Customers bolt their tools to this flange, which hands every force on to the hub of a force sensor and touches nothing else solid. Its outer face follows ISO 9409-1-50-4-M6: a Ø63 h8 spigot, a Ø31.5 H7 recess, four M6 threads on Ø50 at 45° and a Ø6 H7 pin hole on the same circle at 0°. Measured inward from that face, the sensor's underside is at 14.6, with a Ø28 hub that has a Ø6 centre bore, six M3 screws at radius 8 (from 0°) and a 4 mm dowel at radius 10, 30°, and round the hub spokes that must bend freely; a fixed Ø64 bore surrounds the flange from 6.5 inward and has to be sealed to IP54 without stiffening it, the peak torque is 28 N m, and 6,000 are made a year.

The standard fixes the face; the back is shaped by the sensor. The flange is turned from 6061-T6 bar, then drilled, tapped and reamed.

Only a Ø26 hub, raised by 1 mm, meets the sensor, so the spokes outside it bend free. A Ø5.96 pilot centres the hub and six M3 screws hold it. The dowel can carry the torque alone: 28 / 0.010 = 2.8 kN, or 2,800 / (4 × 4) = 175 MPa on the aluminium, under its yield of about 275.

Between flange and bore there is 0.5 all round, for movement. A soft O-ring of 1.5 cord closes it, squeezed by a fifth between the Ø61.6 groove and the Ø64 bore.

Nothing is drilled through: the M6 holes end 3.1 short of the back and the M3 holes 1.9 short of the recess, so no water gets in past a screw.

The part in OpenSCAD (millimetres):

```openscad
// Tool flange. Its outer face lies at z = -99.6 and looks down; z rises inward, to the sensor's underside at -85. Angles run anticlockwise as seen from the sensor.

$fn = 96;
eps = 0.01;

TOOL_FACE = 99.6;
LEAD_IN = 0.5;
SLIP = 0.02;
PITCH = [[3, 0.5], [6, 1]];
ISO_SPIGOT = 31.5;
ISO_CIRCLE = 25;
ISO_RECESS = 15.75;
ISO_DEPTH = 6.2;
ISO_PIN = 6;
SENSOR_BORE = 32;
LEDGE = -79;
FLEXURE_THICK = 6;
FLEXURE_HUB = 14;
HUB_CIRCLE = 8;
HUB_PILOT = 3;
FLEXURE_Z = LEDGE - FLEXURE_THICK;
DOWEL = 4;
DOWEL_SEAT = 4.2;
HUB_DOWEL = [10, 30];
TOOL_SEAL_Z = -89.5;
TOOL_SEAL_CORD = 1.5;

BOLTS_AT = [45 : 90 : 315];
HUB_SCREWS_AT = [0 : 60 : 300];

module polar(r, angle, z = 0) {
    rotate([0, 0, angle]) translate([r, 0, z]) children();
}

// A hole that runs up from z = 0.
module drilled(d, depth) {
    translate([0, 0, -eps]) cylinder(d = d, h = depth + eps);
}

// A blind thread, drilled three pitches deeper; threads are plain, at their major diameter.
module tapped(d, thread, depth = 0, sink = 0) {
    pitch = lookup(d, PITCH);
    drilled(d - pitch, depth > 0 ? depth : thread + 3 * pitch);
    drilled(d, thread);
    if (sink > 0)
        translate([0, 0, -eps])
            cylinder(r1 = sink / 2 + eps, r2 = sink / 2 + eps - 1, h = 1);
}

module tool_flange_section() {
    face = -TOOL_FACE;
    back = FLEXURE_Z - 1;
    groove = SENSOR_BORE - 0.8 * TOOL_SEAL_CORD;
    spigot = ISO_SPIGOT - SLIP;
    pilot = HUB_PILOT - SLIP;
    recess_break = 0.8;
    face_break = 1;

    polygon([
        [0, face + ISO_DEPTH],
        [ISO_RECESS, face + ISO_DEPTH],
        [ISO_RECESS, face + recess_break],
        [ISO_RECESS + recess_break, face],
        [spigot - face_break, face],
        [spigot, face + face_break],
        [spigot, TOOL_SEAL_Z - 1],
        [groove, TOOL_SEAL_Z - 1],
        [groove, TOOL_SEAL_Z + 1],
        [spigot, TOOL_SEAL_Z + 1],
        [spigot, back - LEAD_IN],
        [spigot - LEAD_IN, back],
        [FLEXURE_HUB - 1, back],
        [FLEXURE_HUB - 1, FLEXURE_Z],
        [pilot, FLEXURE_Z],
        [pilot, FLEXURE_Z + 3 - LEAD_IN],
        [pilot - LEAD_IN, FLEXURE_Z + 3],
        [0, FLEXURE_Z + 3]
    ]);
}

module tool_face_holes() {
    for (a = BOLTS_AT)
        polar(ISO_CIRCLE, a, -TOOL_FACE) tapped(6, 8, depth = 10.5, sink = 8);
    translate([ISO_CIRCLE, 0, -TOOL_FACE]) drilled(ISO_PIN, ISO_DEPTH);
}

module tool_hub_holes() {
    for (a = HUB_SCREWS_AT)
        polar(HUB_CIRCLE, a, FLEXURE_Z) mirror([0, 0, 1]) tapped(3, 5);
    polar(HUB_DOWEL[0], HUB_DOWEL[1], FLEXURE_Z)
        mirror([0, 0, 1]) drilled(DOWEL, DOWEL_SEAT);
}

difference() {
    rotate_extrude($fn = 192) tool_flange_section();
    tool_face_holes();
    tool_hub_holes();
}
```
